Each year 240 folding drone arms need an edge protector where their leads enter the arm. It sits in a 40 mm bore that runs 4 mm deep from the joint's flat face and then widens, and nothing may stand proud of that face, because it is clamped against its partner in flight. Two 5.4 mm power leads and a 2 mm signal pair pass through, reaching out to 17.7 mm from the bore's axis, and as the arm folds through 85° they bend over the edge and slide by about 33 mm.

The leads reach 17.7 mm from the axis and the bore's wall is at 20 mm, so there is room only for a thin ring. I make it 39.8 mm outside, which leaves 0.1 mm all round for adhesive, and 35.8 mm inside. The leads then clear it by 0.2 mm when the arm is straight.

Within that 2 mm wall, both inner edges get a 1.8 mm radius, nearly the whole thickness. The leads meet a round edge at either end, whichever way they slide.

The ring is 5 mm long. Set flush with the joint's face, it reaches 1 mm past the straight bore and covers the metal corner where the bore widens.

PA12 is kinder to cable sheaths than a machined aluminium edge. The ring is printed from powder, tumbled smooth and bonded in.

The model, in build123d:

```python
"""Knuckle liner. A smooth ring, through which the leads slide as the arm folds."""

from functools import cache
from build123d import *

bond = 0.2  # play of bonded seats, on the diameter
knuckle_bore = 40


@cache
def make_ring(outside, bore, height):
    """A plain ring with square edges, from z = 0 up."""
    with BuildPart() as ring:
        with BuildSketch():
            Circle(outside / 2)
            Circle(bore / 2, mode=Mode.SUBTRACT)
        extrude(amount=height)
    return ring.part


r = (knuckle_bore - bond) / 2
with BuildPart() as liner:
    add(make_ring(2 * r, 2 * r - 4, 5))
    fillet(liner.edges().filter_by(GeomType.CIRCLE).filter_by(lambda e: e.radius < r - 1), 1.8)

result = liner.part
```
